This is the body of a small tilting camera head under an inspection drone. It holds the camera module, shields the lens from knocks, and is turned by a gimbal motor.

Origin is on the tilt axis, x along it toward the motor, y rearward. The motor's face is at x = 14.5, with two M2 threads, 4.2 mm deep, at z = ±6. The module measures 19 × 19 mm, from y = −8 to 5, centred on x = 0. Its lens is 14 mm across, reaches to y = −18.3 and screws into the module from the front, with an M12 × 0.5 thread. A 1.5 mm foam pad, pressed to 1 mm, lies between the module and the motor's side.

A lid closes the other side at x = −11, with 2.4 mm screw holes at y = 9.5, z = ±6. The head must turn freely within 30 mm of the axis. Module and motor warm it by a few watts. Sixty a year.

The module goes in from the lid's side, before its lens is screwed in through the hood, so the shell is a block with one pocket, open toward the lid. It is printed solid in ASA, which bears the warmth, with the pocket up.

The block is 28 mm square with 8 mm corners, so it turns well inside the room. The pocket gives the module 0.3 mm a side and ends at x = 10.5, where the foam takes up the last millimetre. That leaves 4 mm toward the motor. Two screws pass through it from inside, with their heads sunk 2.1 mm so that the foam lies flat on top.

Behind the pocket 8.7 mm of material remains. It takes the lid's two tapping screws, in 1.8 mm pilots 7 mm deep.

In front a round hood, 21.6 mm across, reaches to y = −19. That is 0.7 mm beyond the lens, so a flat surface meets the hood first. Its 14.6 mm bore opens outward at 110° to keep the view free.

The model, in CadQuery:

```python
"""Camera shell."""

import cadquery as cq

M2_HOLE = 2.4
TAPPING_PILOT = 1.8
HEAD_X, HEAD, HEAD_R, HOOD_D, HOOD_Y, LID_T = 14.5, 28, 8, 22, -19, 3.5
MODULE, MODULE_Y, LENS_D, FIT = 19, (-8, 5), 14, 0.3  # 19 mm camera with an M12 x 0.5 lens
FOAM_GAP = 1
POCKET_X = MODULE / 2 + FOAM_GAP
LID_SCREWS = [(9.5, -6), (9.5, 6)]
SHELL_SINK = 2.1
PITCH_BOLTS = 12

shell = (
    cq.Workplane("YZ")
    .workplane(offset=HEAD_X)
    .rect(HEAD, HEAD)
    .extrude(LID_T - 2 * HEAD_X)
    .edges("|X")
    .fillet(HEAD_R)
    .faces(">X")
    .edges()
    .fillet(2)
)
hood = cq.Workplane("XZ").circle(HOOD_D / 2 - 0.2).extrude(-HOOD_Y)
shell = shell.union(hood).faces("<Y").edges().chamfer(1)
shell = (
    shell.copyWorkplane(cq.Workplane("XZ", origin=(0, HOOD_Y, 0)))
    .pushPoints([(0, 0)])
    .cskHole(LENS_D + 2 * FIT, HOOD_D - 4.4, 110, depth=-HOOD_Y)
)

pocket = (
    cq.Workplane("YZ")
    .workplane(offset=POCKET_X)
    .center(sum(MODULE_Y) / 2, 0)
    .rect(MODULE_Y[1] - MODULE_Y[0] + 2 * FIT, MODULE + 2 * FIT)
    .extrude(-2 * HEAD_X)
)
bolts = (
    cq.Workplane("YZ")
    .workplane(offset=POCKET_X)
    .pushPoints([(0, -PITCH_BOLTS / 2), (0, PITCH_BOLTS / 2)])
)
sinks = bolts.circle(2.1).extrude(SHELL_SINK)
bolt_holes = (
    cq.Workplane("YZ")
    .workplane(offset=POCKET_X)
    .pushPoints([(0, -PITCH_BOLTS / 2), (0, PITCH_BOLTS / 2)])
    .circle(M2_HOLE / 2)
    .extrude(HEAD_X)
)
lid_holes = (
    cq.Workplane("YZ")
    .workplane(offset=LID_T - HEAD_X)
    .pushPoints(LID_SCREWS)
    .circle(TAPPING_PILOT / 2)
    .extrude(7)
)

result = shell.cut(pocket).cut(sinks).cut(bolt_holes).cut(lid_holes)
```
